A drone's four-lobed hood rests on a band, and this piece is one lobe's quarter of it. Measure u along the lobe and v across from the aircraft's axis, z from the deck.

- Hood rim: z = 14.1 mm, through (110, ±110), (152, ±93), (221, ±89), (289, ±79), (334, ±62), (366, ±44), (386, ±24) and (394, 0). The hood's wall is 1.15 mm thick and leans in as it rises: 3 mm above the rim by 1.0 mm on the flanks, 1.3 mm in the notches and 3.4 mm at the tip.
- Foam 2.5 mm wide and 3 mm thick seals the rim, pressed to 2.2 mm.
- Deck holes, 3.4 mm: (180, ±67) and (300, ±51).
- The wall below tops out at z = −4.9 mm, 11 to 15 mm inside the rim's outline; rain must run off outside it.
- Up to two 2.5 mm parachute cords lie one on the other behind the rim. They must stay put while the hood is off, yet peel out upward. One turns inward at the tip to an eye at u = 312.
- Neighbouring quarters meet at u = ±v.
- 120 a year, white.

Rim, seal and cords each need their own edge along a curved outline. Printing PA12 powder gives them all in one piece without tools, and paint makes it white.

The outer skin leans inward going down. It is 1.5 mm thick measured level, which is 1.2 mm square to its face at the tip. It ends 1 mm below the top of the wall underneath, so water drips outside. A shelf at z = 11.9 mm carries the foam at its pressed height. Behind it a tongue, 1.2 mm thick at its head and 2 to 4 mm at the rim's height, rises 3 mm above the rim and centres the hood.

The cord trough comes next, 2.9 mm wide. A bead on its inner wall narrows the mouth to 2.0 mm, less than a cord's 2.5 mm: cords stay in by themselves, and a pull lifts them past. A round cut at the tip opens the inner wall toward the eye.

Four lugs, 2.5 mm thick, reach in to the deck's holes. Each end stops 0.2 mm short of the joint plane, which leaves a 0.4 mm seam.

The part in CadQuery (millimetres):

```python
"""Belt."""

import math
from itertools import accumulate
import cadquery as cq

CLEAR = {2.5: 2.7, 3: 3.4, 4: 4.5}
ARM_ANGLES = (225, 315, 45, 135)  # front left, front right, rear right, rear left
ARM_Z = 603
PLATE_T = 1.9
GAP = 44
CEILING_Z = ARM_Z + GAP / 2
DECK_Z = CEILING_Z + PLATE_T
LOBE = [(0.15, 1.04), (0.39, 1), (0.63, 0.89), (0.79, 0.7), (0.9, 0.49), (0.97, 0.27)]  # share of a lobe's length, share of its half width
LOBE_START = 37  # a level begins and ends on an evenly curved flank at the rear
LIP, RIDGE = (621, 146, 81, 382), (641, 155, 89, 394)
CROWN = (724, 72, 24, 162)
HOOD = [RIDGE, (662, 146, 82, 368), (707, 126, 72, 355), (706, 112, 62, 351), (722, 98, 48, 232), CROWN]  # control levels of the dome
SKIN = 1.5
RIM_IN, RIM_T, RIM_H = 2.8, 1.2, 3  # the belt's tongue inside the hood
TROUGH_W, TROUGH_Z, TROUGH_WALL, TROUGH_BEAD = 2.9, 635.4, 1.2, 0.9  # behind the tongue, for the harness: width, floor, inner wall, and the bead that keeps the cords in
TROUGH_EXIT = 24  # at the tip of a lobe, where a leg leaves for its eye
GASKET_GAP = 2.2
SHELF = (RIDGE[0] - GASKET_GAP, *RIDGE[1:])
SHELL_TOP = [(180, 67), (300, 51)]
LUG_W = 10
LUG_T = 2.5
SEAM = 0.4  # the belt is parted in four to fit the printer


def arm_frame(k, z):
    """A workplane at height z with x outward along an arm."""
    return cq.Workplane(cq.Plane(origin=(0, 0, z), xDir=on_arm(k, 1, 0), normal=(0, 0, 1)))


def on_arm(k, u, v, z=0):
    a = math.radians(ARM_ANGLES[k])
    return cq.Vector(u * math.cos(a) - v * math.sin(a), u * math.sin(a) + v * math.cos(a), z)


def pairs(spots):
    return [(u, side * v) for u, v in spots for side in (1, -1)]


def lobe_points(z, notch, half, tip):
    root = notch / math.sqrt(2)
    side = [(root + f * (tip - root), g * half) for f, g in LOBE]
    lobe = [(root, -root), *[(u, -v) for u, v in side], (tip, 0), *side[::-1]]
    points = [on_arm(k, u, v, z) for k in range(4) for u, v in lobe]
    return points[LOBE_START:] + points[:LOBE_START]


def level(row):
    """The shell's outline at one height."""
    ridge = lobe_points(*RIDGE)
    steps = [0, *accumulate((b - a).Length for a, b in zip(ridge, ridge[1:] + ridge[:1]))]
    return cq.Wire.assembleEdges([cq.Edge.makeSpline(lobe_points(*row), periodic=True, parameters=steps)])


def lobed(*rows, ruled=True):
    return cq.Workplane(obj=cq.Solid.makeLoft([level(row) for row in rows], ruled))


def between(low, high, z, inset=0):
    """The level at height z on the slope from low to high, drawn in by inset."""
    share = (z - low[0]) / (high[0] - low[0])
    return (z, *[a + share * (b - a) - inset for a, b in zip(low[1:], high[1:])])


def dome(t):
    """The hood's level at a share t of the way from ridge to crown."""
    n = len(HOOD) - 1
    return [sum(math.comb(n, i) * t ** i * (1 - t) ** (n - i) * size for i, size in enumerate(sizes)) for sizes in zip(*HOOD)]


def rim_level(z, inset):
    """An upright face behind the head of the belt's tongue."""
    return (z, *between(RIDGE, dome(0.05), RIDGE[0] + RIM_H, RIM_IN + RIM_T + inset)[1:])


def make_belt():
    """A quarter of the band under the hood, round the front right lobe; four lugs hold it to the top plate.
    The harness lies in its trough, which is open upward, so that the cords peel out past the bead.
    Drawn in its place on the aircraft: the deck lies at z = 626.9, and u runs outward at 315 degrees from x."""
    head, floor, back = RIDGE[0] + RIM_H, TROUGH_Z - TROUGH_WALL, TROUGH_W + TROUGH_WALL
    trough = lobed(rim_level(TROUGH_Z, 0), rim_level(head + 1, 0)).cut(
        lobed(
            rim_level(floor, TROUGH_W),
            rim_level(RIDGE[0], TROUGH_W),
            rim_level(RIDGE[0] + RIM_H / 2, TROUGH_W - TROUGH_BEAD),
            rim_level(head + 2, TROUGH_W + TROUGH_BEAD),
        )
    )
    tongue = lobed(between(SHELF, RIDGE, SHELF[0], RIM_IN), between(SHELF, RIDGE, RIDGE[0], RIM_IN), rim_level(head, -RIM_T))
    inside = lobed(
        between(LIP, SHELF, LIP[0] - 1, SKIN),
        between(LIP, SHELF, floor - 1, SKIN),
        rim_level(floor, back),
        rim_level(head + 1, back),
    )
    quarter = cq.Workplane("XY").box(RIDGE[3], RIDGE[3], GAP, centered=False).translate((SEAM / 2, -SEAM / 2 - RIDGE[3], LIP[0] - 1))
    leg_exit = (
        arm_frame(1, TROUGH_Z + 0.1)
        .center(rim_level(head, TROUGH_W / 2)[3] - TROUGH_EXIT / 2, 0)
        .circle(TROUGH_EXIT / 2)
        .extrude(GAP)
    )
    wall = lobed(between(LIP, SHELF, LIP[0], SKIN / 2), between(LIP, SHELF, SHELF[0], SKIN / 2))
    screws = arm_frame(1, DECK_Z).pushPoints(pairs(SHELL_TOP)).circle(CLEAR[3] / 2).extrude(LUG_T)
    return (
        lobed(LIP, SHELF)
        .union(tongue)
        .cut(inside)
        .cut(trough)
        .intersect(quarter)
        .cut(leg_exit)
        .union(lugs(SHELL_TOP, DECK_Z, LUG_T, wall))
        .cut(screws)
    )


def lugs(spots, z, height, within):
    """Lugs that reach from screws out to a wall."""
    return (
        arm_frame(1, z)
        .pushPoints(pairs([(u, v + 2 * LUG_W) for u, v in spots]))
        .slot2D(5 * LUG_W, LUG_W, 90)
        .extrude(height)
        .intersect(within)
    )


result = make_belt()
```
